When the robot is set up, its iron base is pushed along a steel plate by two bolts. Design the block that holds one of these bolts.

Datum: the base's rear face is x = 0, the plate's surface is z = 0, and the bolt's axis is y = 0. The bolt is a hexagon M16 × 90, threaded to its head. It lies level at z = 20 with its tip against the base. To shift the base against friction, one bolt may have to push with 3 kN. A sheet-metal cover runs alongside at y = 63, and the plate goes on well behind the bolt's head.

After setting up, the block only stands there. 100 a year.

A push of 3 kN at 20 mm above the plate tips the block with only 60 N m, so a sawn piece of bar will do. It is S235, 50 × 40 mm in section and cut 35 mm long, and it is welded to the plate.

Bending at its foot is 60,000 / 10,200 = 6 MPa. The M16 thread runs through the whole 35 mm, more than twice its diameter, so the bolt is guided well and the thread lasts.

The block stands 15 mm behind the base, which leaves room for the weld. Between its rear face and the bolt's head 40 mm stay free, and that is how far the bolt can push. At 50 mm wide it keeps 38 mm from the cover.

The model, in CadQuery:

```python
"""Adjuster block. Here x = 0 is its front face, which stands 15 mm behind the base's rear face."""

import cadquery as cq

ADJUSTER = (35, 50, 40)

result = (
    cq.Workplane("XY")
    .box(*ADJUSTER, centered=(False, True, False))
    .faces(">X")
    .workplane(centerOption="CenterOfMass")
    .hole(16)  # M16, tapped through
)
```
